The tank of a crop sprayer is filled through two screw-capped openings. Design the neck between tank and cap.
- Tank: HDPE, 3 mm wall, with a 90 mm hole in a level face 107 mm across. The joint must be liquid-tight for good.
- Cap: inside diameter 106.4 mm at its top, thread of 5 mm pitch and two turns, flanks at 60° to each other, crest 105.2 mm across at its lower end, draft 1.5°. On the closed cap that end of the crest lies 13.4 mm below the neck's rim.
- The cap's foam ring, 90 to 106.6 mm across, seals on the neck's rim 22 mm above the tank's face. The closed cap reaches down to 18.9 mm below that rim.
- Clear opening for a hose or can: 75 mm or more.
- Closed by hand with about 2 N m, often with gritty gloves.
- Pesticide, fertiliser, sun.
- 600 a year.

A joint that stays tight without a gasket means welding, and HDPE welds to HDPE. The neck is round, so it can be spun on. A flange 108 mm across and 2 mm thick melts onto the tank's face, and a spigot of 89.8 mm centres it in the hole. Sun makes plain HDPE brittle, and the wetting agents in pesticides can crack it under stress, so the neck needs a UV-stabilised grade that resists stress cracking.

The cap needs a clean thread, so I injection-mould the neck and let two slides form the thread outside. It has two turns at 5 mm pitch, 106.8 mm across at its start, and tapers by 1.5° to match the cap. Its flanks stand 60° to each other, which makes it easy to start with grit about.

The wall is about 3 mm. Rounding both edges of the rim by 0.8 mm leaves a narrow band of 1.4 mm, which presses into soft foam without much torque. The opening is 83.4 mm at its narrowest. The flange's top lies 20 mm below the rim, 1.1 mm clear of the closed cap.

CAD program (CadQuery, mm):

```python
"""Filler neck. z = 0 is its rim; its floor is spin-welded to the tank."""

import math
import cadquery as cq

NECK_Z = (665, 705)
FILLER_D = 90
RIM_TOP = 727
NECK_R, NECK_WALL, NECK_FOOT, NECK_SPIGOT, NECK_FLANGE, FILLER_DRAFT = 52, 3, NECK_Z[1] - RIM_TOP, 4, (54, 2), 1.5
NECK_PITCH, NECK_TURNS, NECK_THREAD_R, NECK_THREAD_Z, BEAD_TIP, BEAD_ANGLE = 5, 2, 53.4, -12, 0.9, 60


def outline(corners):
    """A closed outline; a third number rounds that corner."""
    points = [c[:2] for c in corners]
    shape = cq.Sketch().polygon(points + points[:1])
    for c in corners:
        if len(c) > 2:
            shape = shape.reset().vertices(cq.selectors.NearestToPointSelector((c[0], c[1], 0))).fillet(c[2])
    return shape.reset()


def turned(outside, bore):
    """The half section of a round piece, from its outside and its bore."""
    return outline(outside + bore[::-1])


def thread_bead(crest, way, start):
    """The filler's thread; it widens from its crest outward (way 1) or inward (-1), into the wall that bears it."""
    flank = 1.6 * math.tan(math.radians(BEAD_ANGLE / 2)) + BEAD_TIP / 2
    section = [(crest, start - BEAD_TIP / 2), (crest + way * 1.6, start - flank), (crest + way * 1.6, start + flank), (crest, start + BEAD_TIP / 2)]
    length = NECK_TURNS * NECK_PITCH / math.cos(math.radians(FILLER_DRAFT))
    helix = cq.Wire.makeHelix(NECK_PITCH, length, crest, cq.Vector(0, 0, start), cq.Vector(0, 0, 1), angle=-FILLER_DRAFT)
    return cq.Workplane("XZ").polyline(section).close().sweep(helix, isFrenet=True)


spigot, mouth, (flange, thick), low, floor = FILLER_D / 2 - 0.1, NECK_R - NECK_WALL, NECK_FLANGE, NECK_FOOT - NECK_SPIGOT, NECK_FOOT + NECK_WALL
outside = [(spigot - 0.1, low), (spigot, NECK_FOOT), (flange, NECK_FOOT), (flange, NECK_FOOT + thick), (NECK_R, NECK_FOOT + thick, 0.8), (NECK_R, 0, 0.8)]
bore = [(spigot - NECK_WALL - 0.2, low), (spigot - NECK_WALL, floor, 2), (mouth - 0.4, floor, 1.5), (mouth, 0, 0.8)]
neck = (
    cq.Workplane("XZ")
    .placeSketch(turned(outside, bore))
    .revolve(360, (0, 0, 0), (0, 1, 0))
    .union(thread_bead(NECK_THREAD_R, -1, NECK_THREAD_Z))
)

result = neck
```
